- Sits between the heel of a wearer's hand and the hard plate on which it pushes to drive a prosthesis.
- Plate: a bulging cylinder of radius 36.5 mm, 57.3 mm wide between two cheeks, running 60° down from its crest to a ridge. Just beyond the crest it runs on flat, and the palm's shell stands on it.
- Room between the plate and the lining above the hand: about 22 mm near the crest, where the palm is 17 mm thick, and much more toward the ridge.
- Push: 95 N at full effort, repeated with every grip.
- Bare skin, sweat, daily wear; ISO 10993 data needed.
- Hands differ, so a fitter should be able to build it up.
- Yearly need: 100.

Near the crest there are 5 mm to share between padding and ease. I use 3 mm of medical foam, which leaves about 2 mm for the hand to slip in.

Area matters more than thickness. The cushion is 50 mm wide, 3.65 mm clear of each cheek, and covers the curve from 3° to 55°. On the plate that is 50 × 33 mm, so 95 N comes to about 0.06 MPa if it is evenly spread. The lower end stops short of the ridge, so it is not folded up over it, and the upper end short of the crest, so it is not pinched under the palm's shell.

It is a plain rectangle of self-adhesive foam, cut flat and pressed onto the curve. For a thin hand the fitter sticks a second layer on top, which a moulded cushion would not allow so simply.

The part in CadQuery (millimetres):

```python
"""Palm cushion, drawn in its place in the hand.

The origin lies on the wrist axis; the plate's crest is at y = 56, z = -8, and its curve falls toward -y.
"""

import math
import cadquery as cq

PALM_BASE = -8  # the flat underside of the palm's shell, level with the plate's crest
PLATE_T = 2.5
CRADLE_Y = 56
CRADLE_R = 33
CRADLE_X = (-28.3, 29)
PALM_PAD_T = 1
CUSHION_W, CUSHION_T, CUSHION_WRAP = 50, 3, (3, 55)  # foam under the wearer's palm
CRADLE = (sum(CRADLE_X) / 2, CRADLE_Y, PALM_BASE - PLATE_T - PALM_PAD_T - CRADLE_R)


def polar(r, angle):
    return r * math.cos(math.radians(angle)), r * math.sin(math.radians(angle))


def cradle_layer(inner, outer, start, end):
    """Side view of a layer of the cradle, between two angles from its crest."""
    start, end = 90 + start, 90 + end
    middle = (start + end) / 2
    return (
        cq.Workplane("YZ", origin=CRADLE)
        .moveTo(*polar(inner, start))
        .threePointArc(polar(inner, middle), polar(inner, end))
        .lineTo(*polar(outer, end))
        .threePointArc(polar(outer, middle), polar(outer, start))
        .close()
    )


floor = CRADLE_R + PALM_PAD_T + PLATE_T
cushion = cradle_layer(floor, floor + CUSHION_T, *CUSHION_WRAP).extrude(CUSHION_W / 2, both=True)

result = cushion
```
